- Job: link a robot arm's shoulder joint to its elbow servo, as light as it can be.
- Datum: shoulder axis, midway between the servo's discs, with the link upright.
- Shoulder discs: 19.2 mm, four M3 on a 14 circle, faces 18.3 to each side; only one disc drives, and the other can float out by 0.4. The centre screw stands 0.9 proud.
- Plugs on the floating side lie 14 below the axis and reach 21.2 out. The link swings 100° forward and 104° back past them.
- Elbow servo: axis 28 ahead and 112.6 up, tail pointing back to 7.1 behind the datum; 24.7 high, 32 wide, 15.6 of it on the output side. A ridge 14 high stands out to 16.7 there, and one 18.2 high to 18.1 on the other side. Its own plugs, 13.9 ahead of the datum, reach 21.2 out on the floating side. Four 2 mm screws, 10.25 above and below its axis: 1 behind the datum on the output side, 4.8 on the other.
- Torque up to 2.94 N m at the shoulder.
- A flat cable runs up the floating side.
- Indoors, 1,000 a year.

This link bends fore and aft under the payload. I print it in PLA, lying on its flat back, so that the bending runs along the layers.

It is a fork below and a servo pocket above, 142 mm long and 23.4 mm deep. The fork is 37.0 mm wide inside, and its screws draw the floating disc out to the cheek.

Both flanks are hollow, with 1.2 mm skins and 0.9 mm webs. All the torque enters at the driven side. There the skins lie 22.2 mm apart and carry 2.94 / 0.0222 = 132 N. On the 9.3 mm of width inside the rounded edge that makes 12 MPa, well within PLA.

The floating cheek is notched for plugs and wires up to 108° each way. The servo slides in from the front with 0.2 mm of play a side, and a clip on the floating cheek holds the cable.

The part in CadQuery (millimetres):

```python
"""Upper arm."""

import math
import cadquery as cq

ELBOW_AHEAD, UPPER_LENGTH = 28, 112.6
THROUGH = 60  # length of a cut that runs out of its piece
SERVO_NOSE, SERVO_TAIL, SERVO_WIDTH = -10.1, 35.1, 24.7
COVER_TOP = 15.6
COVER_BOTTOM = -16.4
TOP_RIDGE_Z, TOP_RIDGE_WIDTH = 16.7, 14
REAR_RIDGE_Z, REAR_RIDGE_WIDTH, REAR_RIDGE_X = -18.1, 18.2, (17, 29.5)
FIXING_Y = 10.25
FIXING_TOP = 29
FIXING_REAR = 32.8
HORN_FACE = 18.3
HORN_D = 19.2
HORN_CIRCLE = 14
SOCKET_X, SOCKET_Y = 14.1, 4.9
SOCKET_SIZE, SOCKET_FLOOR = (9.8, 4.9, 6), 0.8
PLUG_SIZE = (8.5, 3.5, 10)
PLUG_END = COVER_BOTTOM + SOCKET_SIZE[2] - SOCKET_FLOOR - PLUG_SIZE[2]  # on a servo, the plugs stand out past the idler horn
M3_HOLE, M3_SINK, M3_FLOOR = 3.2, 5.9, 3.2  # the screws take the horns' whole thread, and end short of the case
M2_HOLE, M2_SINK, M2_FLOOR = 2.2, 4.2, 1.8  # leaves two diameters of thread in the plastic
FIT = 0.2
LEAD_IN = 0.5
STOP_PLAY = 0.1  # at a face that a part is pushed up to
FORK_PLAY = 0.4  # a fork is so much wider than the horns; the idler floats on its boss, and its screws draw it out to the cheek
FORK_GAP, IDLER_FACE = 2 * HORN_FACE + FORK_PLAY, HORN_FACE + FORK_PLAY
PLUG_ROOM, WIRE_SPLAY = 0.4, (3, 8)  # reliefs in the idler cheeks: room round the plugs; how far and over what length the wires lean out
SHOULDER_STOP = 108
FORK_R, FORK_OUT, EDGE_R = 11.7, 31.6, 4
GROOVE = 5.4, 3.8, 1.1  # lets the horn screw pass: width, width at its floor, depth
LAND_WIDTH, LAND_HEIGHT, LAND_END = 14, 1.2, 14  # seat that centres the horn
CROTCH_START, CROTCH_R, SLOT_WIDTH = 22, 9, 17.6
VENT, VENT_PITCH = 4.6, 8.8
CORE_WALL, CORE_BEVEL, CORE_START = 1.2, 3, 14
CORE_RIB = 0.9
CELL_LENGTH = 13
CLIP_LENGTH, CLIP_FOOT = 10.2, 7.5
CLIP_HOOK = (5, 4), (0.9, 4), (0.9, 2.6), (3.3, 2.6), (3.9, 2)
FOOT_R = 2
UPPER_TOP, UPPER_HALF, UPPER_CROTCH, UPPER_SLOT, UPPER_CLIP = 130, 25.3, 53, 71, 21.3
UPPER_STEP, UPPER_STEP_ANGLE = (56.6, 83.6), 40
UPPER_VENT_PITCH = 7.4
UPPER_CORE = (48, 75, 95)
HORN_HOLES = [(x * HORN_CIRCLE / math.sqrt(8), y * HORN_CIRCLE / math.sqrt(8)) for x in (1, -1) for y in (1, -1)]


def both_sides(half):
    """A closed outline from its half at +y."""
    return [*half, *[(x, -y) for x, y in reversed(half) if y]]


def screw_hole(place, way, d, sink, floor):
    """A counterbored hole that runs along y from the clamped face; its teardrop points to -x, to print without support."""
    plane = cq.Plane(place, (-1, 0, 0), (0, way, 0))
    c = sink / math.sqrt(8)
    teardrop = (
        cq.Workplane(plane)
        .workplane(offset=floor)
        .moveTo(c, c)
        .threePointArc((-sink / 2, 0), (c, -c))
        .lineTo(2 * c, 0)
        .close()
        .extrude(THROUGH / 2)
    )
    return cq.Workplane(plane).circle(d / 2).extrude(floor).union(teardrop)


def fixing_holes():
    """Holes for the tapping screws that meet the servo's covers."""
    holes = cq.Workplane()
    for y in (FIXING_Y, -FIXING_Y):
        top = (FIXING_TOP - ELBOW_AHEAD, COVER_TOP + FIT, UPPER_LENGTH + y)
        rear = (FIXING_REAR - ELBOW_AHEAD, COVER_BOTTOM - FIT, UPPER_LENGTH + y)
        for place, way in ((top, 1), (rear, -1)):
            holes.add(screw_hole(place, way, M2_HOLE, M2_SINK, M2_FLOOR))
    return holes


def servo_outline(play, rear_ridge=True):
    """The corners (y, z) of the servo seen from its tail, with play all round."""
    side, top, rear = SERVO_WIDTH / 2 + play, TOP_RIDGE_WIDTH / 2 + play, REAR_RIDGE_WIDTH / 2 + play
    half = [(top, TOP_RIDGE_Z + play), (top, COVER_TOP + play), (side, COVER_TOP + play), (side, COVER_BOTTOM - play)]
    if rear_ridge:
        half += [(rear, COVER_BOTTOM - play), (rear, REAR_RIDGE_Z - play)]
    return [*half, *[(-y, z) for y, z in reversed(half)]]


def servo_plane(x):
    """Across the elbow servo at x, facing its mouth."""
    return cq.Workplane("ZY", origin=(x, 0, UPPER_LENGTH))


def servo_pocket():
    """The room for a servo that slides in tail first, with a lead-in at its mouth."""
    length = SERVO_TAIL - SERVO_NOSE
    case = servo_plane(SERVO_TAIL - ELBOW_AHEAD).polyline(servo_outline(FIT, False)).close().extrude(length)
    ridge = servo_plane(REAR_RIDGE_X[1] + FIT - ELBOW_AHEAD).polyline(servo_outline(FIT)).close().extrude(length)
    mouth = (
        servo_plane(LEAD_IN - FORK_R)
        .polyline(servo_outline(FIT))
        .close()
        .workplane(offset=2 * LEAD_IN)
        .polyline(servo_outline(FIT + 2 * LEAD_IN))
        .close()
        .loft(ruled=True)
    )
    return case.union(ridge).union(mouth)


def fork_lands():
    """Raised seats inside a fork, on which the horns' rims stop."""
    return (
        cq.Workplane("ZX", origin=(0, HORN_FACE - LAND_HEIGHT, 0))
        .moveTo(LAND_END / 2, 0)
        .rect(LAND_END, LAND_WIDTH)
        .extrude(LAND_HEIGHT)
        .cut(cq.Workplane("ZX").circle(HORN_D / 2 + STOP_PLAY).extrude(THROUGH))
        .mirror("XZ", (0, -FORK_PLAY / 2, 0), union=True)
    )


def fork_cuts():
    """Screw holes, sliding grooves and lead-ins of both cheeks of a fork."""
    wide, narrow, deep = GROOVE
    cuts = (
        cq.Workplane("XY", origin=(0, 0, wide / 2))
        .polyline([(-wide / 2, HORN_FACE), (wide / 2, HORN_FACE), (narrow / 2, HORN_FACE + deep), (-narrow / 2, HORN_FACE + deep)])
        .close()
        .extrude(-2 * FORK_R)
    )
    lead_in = (
        cq.Workplane("ZY")
        .polyline([(1.5 - FORK_R, HORN_FACE), (-1.5 - FORK_R, HORN_FACE), (-1.5 - FORK_R, HORN_FACE + 2 * LEAD_IN)])
        .close()
        .extrude(FORK_R, both=True)
    )
    cuts = cuts.union(lead_in)
    for x, z in HORN_HOLES:
        cuts = cuts.union(screw_hole((x, HORN_FACE, z), 1, M3_HOLE, M3_SINK, M3_FLOOR))
    return cuts.mirror("XZ", (0, -FORK_PLAY / 2, 0), union=True)


def plug_relief(stop):
    """Clears the plugs and their wires at both edges of a fork's idler cheek, with the joint turned to its stops."""
    near, deep = SOCKET_X - PLUG_SIZE[1] / 2 - PLUG_ROOM, PLUG_END - PLUG_ROOM
    far, deepest = near + WIRE_SPLAY[0], deep - WIRE_SPLAY[1]
    plugs = (
        cq.Workplane("ZY")
        .polyline([(near, COVER_BOTTOM), (near, deep), (far, deepest), (far + FORK_R, deepest), (far + FORK_R, COVER_BOTTOM)])
        .close()
        .extrude(SOCKET_Y + PLUG_SIZE[0] / 2 + PLUG_ROOM, both=True)
    )
    one, other = [plugs.rotate((0, 0, 0), (0, 1, 0), side * (180 - stop)) for side in (1, -1)]
    return one.union(other)


def crotch(depth):
    """The gap of a long link's fork: parallel, then closing to a round end at that depth."""
    half = FORK_GAP / 2
    reach = depth - CROTCH_R - CROTCH_START
    lean = math.atan2(half, reach) - math.asin(CROTCH_R / math.hypot(half, reach))
    touch = (depth - CROTCH_R + CROTCH_R * math.sin(lean), CROTCH_R * math.cos(lean))
    return (
        cq.Workplane("ZY", origin=(0, -FORK_PLAY / 2, 0))
        .moveTo(-2 * FORK_R, half)
        .lineTo(CROTCH_START, half)
        .lineTo(*touch)
        .threePointArc((depth, 0), (touch[0], -touch[1]))
        .lineTo(CROTCH_START, -half)
        .lineTo(-2 * FORK_R, -half)
        .close()
        .extrude(THROUGH, both=True)
    )


def flank_core(face, out, half, turns, depth):
    """The row of cells in one flank of a long link, at +y."""
    cheek, slot = face + CORE_WALL, SLOT_WIDTH / 2 + CORE_WALL
    inner = (CORE_START, cheek), (CROTCH_START + 1, cheek), (depth - CORE_WALL - CORE_BEVEL, slot), (turns[2], slot)
    outer = (turns[2], half), (turns[1], half), (turns[0], out), (CORE_START, out)
    cells = round((turns[2] - CORE_START) / CELL_LENGTH)
    ribs = (
        cq.Workplane("ZY", origin=(0, 0, (CORE_START + turns[2]) / 2))
        .rarray((turns[2] - CORE_START) / cells, 1, cells - 1, 1)
        .rect(CORE_RIB, 2 * THROUGH)
        .extrude(THROUGH / 2, both=True)
    )
    return (
        cq.Workplane("ZY")
        .polyline([*inner, *[(x, y - CORE_WALL) for x, y in outer]])
        .close()
        .extrude(FORK_R - CORE_WALL, both=True)
        .edges("#X")
        .chamfer(CORE_BEVEL)
        .cut(ribs)
    )


def web_core(start, end):
    """The cell in a long link's web, between its fork's gap and its slot."""
    return (
        cq.Workplane("ZY", origin=(0, 0, (start + end) / 2))
        .box(end - start - 2 * CORE_WALL, SLOT_WIDTH + 2 * (CORE_WALL - CORE_RIB), 2 * (FORK_R - CORE_WALL))
        .edges("#X")
        .chamfer(CORE_BEVEL)
    )


def cable_clip(length=CLIP_LENGTH, foot=CLIP_FOOT, root=1):
    """Two facing hooks on the idler cheek, for a flat cable that runs along the arm."""
    return (
        cq.Workplane(cq.Plane((0, -FORK_OUT, UPPER_CLIP), (1, 0, 0), (0, 0, -1)))
        .polyline([(foot, -root), (foot, 0), *CLIP_HOOK, (CLIP_HOOK[-1][0], -root)])
        .close()
        .extrude(length / 2, both=True)
        .faces("<Y")
        .edges("|Z")
        .fillet(0.6)
        .mirror("YZ", (0, 0, 0), union=True)
    )


def is_flank_edge(e):
    """The long outer edges of the flanks and the round ends of the fork, without the creases."""
    box = e.BoundingBox()
    return e.geomType() == "CIRCLE" or (box.ymin * box.ymax > 0 and box.xlen < 2 * FORK_R - 1)


# the flanks step in along a slanted crease
lean = math.radians(UPPER_STEP_ANGLE)
outline = both_sides([(-THROUGH, FORK_OUT), (UPPER_STEP[0], FORK_OUT), (UPPER_STEP[1], UPPER_HALF), (UPPER_TOP + THROUGH, UPPER_HALF)])
flanks = (
    cq.Workplane(cq.Plane((0, 0, 0), (-math.sin(lean), 0, math.cos(lean)), (math.cos(lean), 0, math.sin(lean))))
    .polyline([(z * math.cos(lean), y) for z, y in outline])
    .close()
    .extrude(2 * THROUGH, both=True)
)

# the back has no step, so that all of it lies on the bed
arm = (
    cq.Workplane("XZ")
    .moveTo(-FORK_R, 0)
    .threePointArc((0, -FORK_R), (FORK_R, 0))
    .lineTo(FORK_R, UPPER_TOP)
    .lineTo(-FORK_R, UPPER_TOP)
    .close()
    .extrude(THROUGH, both=True)
    .intersect(flanks)
)
arm = arm.edges().filter(is_flank_edge).fillet(EDGE_R)
arm = arm.faces(">Z").edges().fillet(FOOT_R)

floor_start = UPPER_LENGTH - SERVO_WIDTH / 2 - 3
slot = (
    cq.Workplane("ZY")
    .moveTo(floor_start, SLOT_WIDTH / 2)
    .lineTo(UPPER_SLOT + SLOT_WIDTH / 2, SLOT_WIDTH / 2)
    .threePointArc((UPPER_SLOT, 0), (UPPER_SLOT + SLOT_WIDTH / 2, -SLOT_WIDTH / 2))
    .lineTo(floor_start, -SLOT_WIDTH / 2)
    .close()
    .extrude(THROUGH, both=True)
)
arm = arm.cut(crotch(UPPER_CROTCH)).cut(slot)
arm = (
    arm.edges()
    .filter(
        lambda e: abs(abs(e.Center().x) - FORK_R) < FIT
        and abs(e.Center().y) < HORN_FACE - 1
        and CROTCH_START < e.Center().z < floor_start - 1
    )
    .fillet(1.5)
)

floor = SERVO_TAIL - ELBOW_AHEAD
arm = arm.cut(
    cq.Workplane(origin=(floor - THROUGH, 0, floor_start)).box(THROUGH, SLOT_WIDTH, THROUGH, centered=(False, True, False))
)
arm = arm.cut(
    cq.Workplane("YZ", origin=(floor, 0, UPPER_LENGTH + 1))
    .rarray(VENT_PITCH, UPPER_VENT_PITCH, 4, 4)
    .polygon(4, VENT)
    .extrude(FORK_R)
)

arm = (
    arm.union(fork_lands())
    .cut(fork_cuts())
    .cut(plug_relief(SHOULDER_STOP))
    .cut(cq.Workplane("ZX").circle(M3_HOLE / 2).extrude(THROUGH))
    .cut(servo_pocket())
    .cut(fixing_holes())
)

# clears the plugs
wide = (SERVO_WIDTH + 3) / 2
arm = arm.cut(
    cq.Workplane("XZ", origin=(-FORK_R, COVER_BOTTOM + 1, UPPER_LENGTH))
    .polyline([(-3.2 / 2, -wide), (3.2 / 2, 3.2 - wide), (3.2 / 2, wide - 3.2), (-3.2 / 2, wide)])
    .close()
    .extrude(THROUGH)
)

arm = arm.union(cable_clip())
horn_side, idler_side = [flank_core(face, FORK_OUT, UPPER_HALF, UPPER_CORE, UPPER_CROTCH) for face in (HORN_FACE, IDLER_FACE)]
arm = arm.cut(horn_side).cut(idler_side.mirror("XZ", (0, 0, 0))).cut(web_core(UPPER_CROTCH, UPPER_SLOT))

result = arm
```
